Toy robots need a light, grippy tyre of nominally 65 mm diameter for indoor floors, one on each of two wheels, which makes 1,000,000 a year. The rim, measured from its middle plane, has 49 mm seats from 9.15 to 11.45 mm on both sides, a 0.4 mm hump inside each seat and a 51 mm lip outside it, and is 26.5 mm wide overall. A wheel carries up to 25 N and the drive pulls with up to 3.4 N at the tread, with no glue wanted between tyre and rim.

Without glue, the tyre has to grip by its own stretch. Its bore is 47.8 mm on a 49 mm seat, or 2.5%, and each 2 mm bead drops between lip and hump with 0.3 mm of play. Thermoplastic rubber gives the stretch and the grip, and it can be injection moulded.

The tyre is hollow to save weight: an arched cavity takes out about 16 cm³ and leaves 1.8 mm of wall under the tread. The smooth arch also lets it slide off the mould's core. How far it flattens under 25 N has to be tested.

Four rows of 24 blocks stand 0.7 mm proud and bring the diameter to 65.4 mm. The mould parts on the centre line and opens along the axle, so the blocks have 30° flanks and the tops of the middle rows stop 0.9 mm from that line. The seam there stands only 0.3 mm proud.

The model, in build123d:

```python
"""Tyre. A hollow carcass with four rows of blocks, the middle two set as chevrons."""

import math
from build123d import *

WHEEL_WIDTH = 26.5
WHEEL_FACE = WHEEL_WIDTH / 2
RIM_D = 51
LIP_THICK = 1.8
BED_D = 49
BEAD_WIDTH = 2
BEAD_LEAD_IN = 0.4
TYRE_D, TREAD_DEPTH, TYRE_WALL, TYRE_GRIP = 65.5, 0.7, 1.8, 0.6  # wall at the crown and stretch on the rim
BEAD_BORE = BED_D - 2 * TYRE_GRIP
LEVEL_BAND, CAMBER, SHOULDER_D, SHOULDER_RADIUS, SIDEWALL = 6, 2.5, 58.8, 1, 13.1
SEAM_WIDTH, SEAM_HEIGHT = 0.5, 0.3  # the seam round the middle, where the mould parts
TREAD_BLOCKS, BLOCK_LENGTH, BLOCK_SKEW, ROW_STAGGER = 24, 5.7, 3, 4  # the two rows below the seam (z < 0) lead by the stagger, in degrees
BLOCK_BEVEL, BLOCK_CORNER = 30, 0.2  # the flanks slope, so that the blocks slip out of the mould along the axle
MIDDLE_ROW, SHOULDER_ROW, SHOULDER_LAG = (0.9, 5.6), (7.2, 12.4), 5  # levels of each row's tops; lag in degrees
FROM_LEFT = (Align.MIN, Align.CENTER)


def tan(degrees):
    return math.tan(math.radians(degrees))


def crowned(crown_r, edge_r, half_width, bore_r):
    """Section of a ring, as (radius, z): nearly level in the middle, rounding off to the shoulders."""
    with BuildSketch() as section:
        with BuildLine():
            middle = Line((crown_r, 0), (crown_r - LEVEL_BAND * tan(CAMBER), LEVEL_BAND))
            shoulder = TangentArc(middle @ 1, (edge_r, half_width), tangent=middle % 1)
            Polyline(shoulder @ 1, (bore_r, half_width), (bore_r, 0))
            mirror(about=Plane.XZ)
        make_face()
    return section.sketch


def tread_block(row, skew):
    """A bevelled block on +x between two levels above the seam; its outer end lags by skew."""
    tread = crowned(TYRE_D / 2, SHOULDER_D / 2 + TREAD_DEPTH, SIDEWALL, RIM_D / 2)
    inner, outer = (Vector((tread & Edge.make_line((0, z), (TYRE_D, z))).bounding_box().max.X, 0, z) for z in row)
    across, lift = outer - inner, TREAD_DEPTH / 2
    with BuildPart() as block:
        with BuildSketch(Plane(inner, x_dir=across, z_dir=(across.Z, 0, -across.X)).offset(lift)) as top:
            ahead, behind = (BLOCK_LENGTH + skew) / 2, (BLOCK_LENGTH - skew) / 2
            Polygon((0, -behind), (across.length, -ahead), (across.length, behind), (0, ahead), align=None)
            offset(amount=-lift * tan(BLOCK_BEVEL))
            fillet(top.vertices(), BLOCK_CORNER)
        extrude(amount=-lift - 2 * TREAD_DEPTH, taper=-BLOCK_BEVEL)
        revolve(Plane.XZ * tread, Axis.Z, mode=Mode.INTERSECT)
    return block.part


def tyre_hollow():
    """Section of the room inside the tyre: an arch from bead to bead, over which the tyre slides off its core."""
    with BuildSketch() as hollow:
        with Locations((BEAD_BORE / 2, 0)):
            Ellipse(TYRE_D / 2 - TREAD_DEPTH - TYRE_WALL - BEAD_BORE / 2, WHEEL_FACE - LIP_THICK - BEAD_WIDTH)
    return hollow.sketch


crown_r, bead_r = TYRE_D / 2 - TREAD_DEPTH, BEAD_BORE / 2
with BuildPart() as tyre:
    with BuildSketch(Plane.XZ) as section:
        add(crowned(crown_r, SHOULDER_D / 2, SIDEWALL, RIM_D / 2))
        fillet([v for v in section.vertices() if abs(v.X - SHOULDER_D / 2) < 0.01], SHOULDER_RADIUS)
        with Locations((bead_r, 0)):  # the beads lie behind the rim's lips
            Rectangle(RIM_D / 2 - bead_r, 2 * (WHEEL_FACE - LIP_THICK), align=FROM_LEFT)
        with Locations((crown_r, 0)):
            Rectangle(2 * SEAM_HEIGHT, SEAM_WIDTH)
        add(tyre_hollow(), mode=Mode.SUBTRACT)
        bore_corners = section.vertices().group_by(Axis.X)[0].sort_by(Axis.Y)
        chamfer([bore_corners[0], bore_corners[-1]], BEAD_LEAD_IN)
    revolve(axis=Axis.Z)
    blocks = []
    for row, skew, lag in ((MIDDLE_ROW, BLOCK_SKEW, 0), (SHOULDER_ROW, 0, SHOULDER_LAG)):
        outer = tread_block(row, skew)
        for block, stagger in ((outer, 0), (outer.mirror(Plane.XY), -ROW_STAGGER)):
            blocks += [block.rotate(Axis.Z, stagger + lag + k * 360 / TREAD_BLOCKS) for k in range(TREAD_BLOCKS)]
    add(blocks)

result = tyre.part
```
